Inside an engraver's laser head, one small piece must hold diode and lens in line and lead 10 W from the diode into a 12 mm bore, whose lower mouth it enters from below; an M3 set screw meets it 11 mm above that mouth. The diode is a 9 mm can with a 1.5 mm thick flange, its 6.8 mm cap pointing down 3.5 mm, and a threaded ring, M10 x 0.5 with a nose 8.6 mm across, presses it down from above. The lens barrel screws in from below on M9 x 0.5, normally 6 mm deep, with its lens seat 11 mm below the diode's flange, and moves 1.5 mm out and 0.5 mm in against a coil spring 8 mm across and 5 mm long as fitted. Yearly need: 3,000.

Two fine threads, a diode seat and a good heat path in one small round part point to free-cutting brass, turned from bar. The outside and the diode's seat are cut in one chucking, so they run true to each other.

The piece is 24 mm long and 11.96 mm across, an easy fit in the bore with heat paste. A rim 12.5 mm across and 2 mm long stops it at the bore's mouth.

Inside, a shoulder bored to 7 mm does two jobs. Its lower face, 11 mm up, seats the spring 5 mm above the barrel's end. Its upper face, 15 mm up, carries the diode's flange in a 9.08 mm seat. The set screw presses on this shoulder, where the wall is 2.5 mm thick, so it doesn't squeeze either thread. The ring's thread runs 5.5 mm down from the top and leaves a wall of 1 mm.

CAD program (build123d, mm):

```python
"""Diode cartridge. Its lower end lies on z = 0, the bore's mouth on z = 2 and the set screw's axis on z = 13."""

from build123d import *

CARTRIDGE_D, CARTRIDGE_L, CARTRIDGE_PLAY = 12, 24, 0.04
CARTRIDGE_RIM = (12.5, 2)
LENS_THREAD, LENS_PITCH, LENS_THREAD_L = 9, 0.5, 9
SPRING_SEAT, DIODE_SEAT = 11, 15  # from the cartridge's lower end
DIODE_FLANGE = (9, 1.5)
DIODE_CAN_HOLE = 7
DIODE_PLAY = 0.08
RING_THREAD, RING_THREAD_L = 10, 5.5  # fine thread, of the lens's pitch, for the ring that holds the diode down


def outline(corners):
    """A face from corners (x, y) or (x, y, radius)."""
    with BuildSketch() as sketch:
        Polygon(*[c[:2] for c in corners], align=None)
        for r in sorted({c[2] for c in corners if len(c) > 2}):
            spots = [Vector(c[:2]) for c in corners if c[2:] == (r,)]
            fillet([v for v in sketch.vertices() if any((Vector(v) - s).length < 1e-6 for s in spots)], r)
    face = sketch.face()
    return face if face.normal_at().Z > 0 else -face


def turned(profile):
    """A body of revolution about z from (radius, z) corners."""
    with BuildPart() as body:
        revolve(Plane.XZ * outline(profile), Axis.Z)
    return body.part


rim_d, rim_l = CARTRIDGE_RIM
r = (CARTRIDGE_D - CARTRIDGE_PLAY) / 2
core, seat, ring_core = (LENS_THREAD - LENS_PITCH) / 2, (DIODE_FLANGE[0] + DIODE_PLAY) / 2, (RING_THREAD - LENS_PITCH) / 2
runs_out, step = CARTRIDGE_L - RING_THREAD_L, DIODE_SEAT + DIODE_FLANGE[1]

result = turned([(LENS_THREAD / 2, 0), (rim_d / 2, 0), (rim_d / 2, rim_l), (r, rim_l), (r, CARTRIDGE_L - 0.4), (r - 0.4, CARTRIDGE_L),
               (RING_THREAD / 2, CARTRIDGE_L), (RING_THREAD / 2, runs_out), (ring_core, runs_out), (ring_core, step + 0.5), (seat, step),
               (seat, DIODE_SEAT), (DIODE_CAN_HOLE / 2, DIODE_SEAT), (DIODE_CAN_HOLE / 2, SPRING_SEAT),
               (core, SPRING_SEAT), (core, LENS_THREAD_L), (LENS_THREAD / 2, LENS_THREAD_L)])
```
